- Core of a driven track wheel. Four toothed plastic rings are pushed onto it side by side; each has 29 grooves, which must line up across the wheel.
- Datum: the inner end face. The outer end face is at 127.5.
- Two 6004 bearings (42 outside, 12 wide) have their outer faces at -2.5 and 130; they also centre the parts screwed to the ends. The outer rings turn with the hub.
- Inner end: a flange held by four M4 screws. Outer end: a sprocket held by four M6 screws. Both sets lie on a radius of 31, 90 degrees apart.
- Room inside the rings: radius 42.
- Load: 1,640 N on the wheel and 80 N m of torque, in both directions.
- 4,000 a year, used outdoors.

The torque has to pass into plastic rings along the whole width, and screws are needed at the same radius at both ends. Four ribs along a tube do both, and a constant section can be extruded in 6061 and sawn.

The core is 48 outside and 39 inside. Three ribs are 10 wide and one is 12. Since 29 grooves don't divide by four, a ring turned by a quarter would be out of step; the wide rib lets it go on at one angle only. Each rib passes about 80 / 0.030 / 4 = 670 N, spread over its length.

The ends are bored to 41.98, 9.5 deep, for a press fit on the turning rings, so that each bearing stands 2.5 proud as a pilot. The threads are 11 deep for M4 and 17 for M6.

CAD program (build123d, mm):

```python
"""Hub."""

import math
from build123d import *

DOWN = (Align.CENTER, Align.CENTER, Align.MAX)
LEAD_IN = 0.5
PITCH = {3: 0.5, 4: 0.7, 5: 0.8, 6: 1, 8: 1.25, 10: 1.5}  # metric coarse threads
HUB_L = 127.5
HUB_D = 48
HUB_BORE = 39
RIB_W = 10
KEY_RIB_W = 12
BOLT_R = 31
BEARING_D = 42
BEARING_W = 12
BEARING_PROUD = 2.5
HUB_SEAT = BEARING_D - 0.02
HUB_TAPS = {4: 11, 6: 17}  # depth of each thread


def turned(profile):
    """A solid of revolution about z from (radius, z) corners."""
    with BuildPart() as solid:
        with BuildSketch(Plane.XZ):
            with BuildLine():
                Polyline(*profile, close=True)
            make_face()
        revolve(axis=Axis.Z)
    return solid.part


def drilled(d, deep, point=140):
    """What a drill takes out, from z = 0 down."""
    return turned([(0, 0), (d / 2, 0), (d / 2, -deep), (0, -deep - d / 2 / math.tan(math.radians(point / 2)))])


def hub_outline(grow=0):
    with BuildSketch() as hub:
        Circle(HUB_D / 2 + grow)
        with PolarLocations(0, 2, angular_range=180):
            SlotCenterToCenter(2 * BOLT_R, RIB_W + 2 * grow)
        with Locations((BOLT_R / 2, 0)):
            SlotCenterToCenter(BOLT_R, KEY_RIB_W + 2 * grow)
        fillet(hub.vertices().filter_by(lambda v: abs(math.hypot(v.X, v.Y) - HUB_D / 2 - grow) < 0.01), 4 - grow)
    return hub.sketch


seat = BEARING_W - BEARING_PROUD
with BuildPart() as hub:
    extrude(hub_outline(), amount=HUB_L)
    r = HUB_SEAT / 2
    add(turned([(0, 0), (r + LEAD_IN, 0), (r, LEAD_IN), (r, seat), (HUB_BORE / 2, seat), (HUB_BORE / 2, HUB_L - seat), (r, HUB_L - seat), (r, HUB_L - LEAD_IN), (r + LEAD_IN, HUB_L), (0, HUB_L)]), mode=Mode.SUBTRACT)
    for d, end in ((4, Plane.YX), (6, Plane.XY.offset(HUB_L))):  # M4 for the inner flange, M6 for the sprocket
        with Locations(end), PolarLocations(BOLT_R, 4):
            Cylinder(d / 2, HUB_TAPS[d], align=DOWN, mode=Mode.SUBTRACT)
            add(drilled(d - PITCH[d], HUB_TAPS[d] + 3), mode=Mode.SUBTRACT)

result = hub.part
```
